When a fitter works on a crawler's camera lift, this hand-turned stop keeps the carrier from folding down onto him. It sits in an M8 thread through an 8 mm thick link. From the link's outer face, the carrier's side is 15 mm inward; screwed in, the stop must reach under the carrier, and backed out it must clear the side and stay in the link without shaking loose. The lift can press on each stop with 250 N. A tyre runs 52 mm outside the link. It is turned with wet gloves, in sewage. Two per crawler make 400 a year.

Gloved hands need a knob, so the head is 20 mm across and 7 mm thick, on a 12 mm collar that seats on the link. A smooth rim is not enough: with a 50 N pinch and a friction of 0.1 on slimy steel, a glove turns it with only 0.1 N m. The nylon plug can brake with about 0.6 N m: pressed to 80 MPa over its 4.9 mm², it bears with 390 N, and a friction of 0.2 acts there and on the thread opposite, at a radius of 4 mm. So ten flutes, 4.3 mm wide and 1.5 mm deep, are milled across the rim's full width and deburred. A glove that sinks 0.6 mm into them meets walls of 45° or steeper, so the same pinch carries 50 N sideways at thumb and finger, which is 0.9 N m at a radius of 9.4 mm. A knurl of 1 mm pitch is only about 0.5 mm deep and would fill with slime. The screw is turned from 303 bar in one piece.

Its plain 6 mm tip ends 23 mm inside the link's outer face, 8 mm under the carrier. The thread stops at 14 mm, just short of the carrier's side, so the carrier rests on a smooth pin and never on thread. Seven turns, 8.75 mm, draw the tip clear, and 5 mm of thread is still in the link.

In that position nothing clamps the screw. A nylon plug in a 2.5 mm cross hole, 11.5 mm down, then lies inside the link's thread and brakes it.

With 250 N in the middle of the supported length, the lever to the link's inner face is 11 mm. That is 2.75 N m, or about 103 MPa in the thread's core.

The part in build123d (millimetres):

```python
"""Stop screw. From the link's outer face. Screwed in, it props the carrier; backed out, it lets the lift fold."""

import math
from build123d import *

X, Z = Vector(1, 0, 0), Vector(0, 0, 1)
LEAD_IN = 0.4
STOP_TIP, STOP_THREAD = -23, -14  # the thread ends short of the carrier's side
PELLET_AT = (1.7, 0, -11.5)  # a nylon plug brakes the thread while the screw is backed out
FLUTES, FLUTE_CIRCLE, FLUTE_D = 10, 22, 5  # across the head's rim, for wet gloves; deburred


def circle_of(d, count, first=0):
    return [(d / 2 * math.cos(a), d / 2 * math.sin(a)) for a in (math.radians(first + 360 * k / count) for k in range(count))]


def turned(profile, plane=Plane.XZ, mode=Mode.ADD):
    """A half section of corners (radius, z), revolved."""
    with BuildSketch(plane) as section:
        Polygon(*profile, align=None)
    revolve(section.sketch, Axis(plane.origin, plane.y_dir), mode=mode)


def steps(start, *lengths, lead=LEAD_IN):
    """Corners of a stepped diameter: from start, (diameter, up to z) in turn, with both ends chamfered (negative for a bore).
    A third size is the length of a 20 degree taper that leads a seal or a press fit onto that step."""
    corners, z = [], start
    for d, to, *taper in lengths:
        begin = [(d / 2 - taper[0] * math.tan(math.radians(20)), z), (d / 2, z + taper[0])] if taper else [(d / 2, z)]
        corners, z = corners + begin + [(d / 2, to)], to
    (a, _), (b, _) = corners[0], corners[-1]
    return [(a - lead, start), (a, start + abs(lead)), *corners[1:-1], (b, z - abs(lead)), (b - lead, z)] if lead else corners


def shaft(start, *lengths, lead=LEAD_IN):
    turned([(0, start), *steps(start, *lengths, lead=lead), (0, lengths[-1][1])])


def boss(spots, way, d, height, mode=Mode.ADD):
    with BuildSketch(*[Plane(origin=spot, z_dir=way) for spot in spots]) as circles:
        Circle(d / 2)
    extrude(circles.sketch, height, dir=way, mode=mode)


def drilled(spots, way, d, depth):
    boss(spots, way, d, depth, Mode.SUBTRACT)


with BuildPart() as screw:
    shaft(STOP_TIP, (6, STOP_THREAD), (8, -2.5), (6.2, 0), (12, 2), (20, 9), lead=0.8)
    drilled([PELLET_AT], X, 2.5, 3)
    drilled([(x, y, 9) for x, y in circle_of(FLUTE_CIRCLE, FLUTES)], -Z, FLUTE_D, 7)

result = screw.part
```
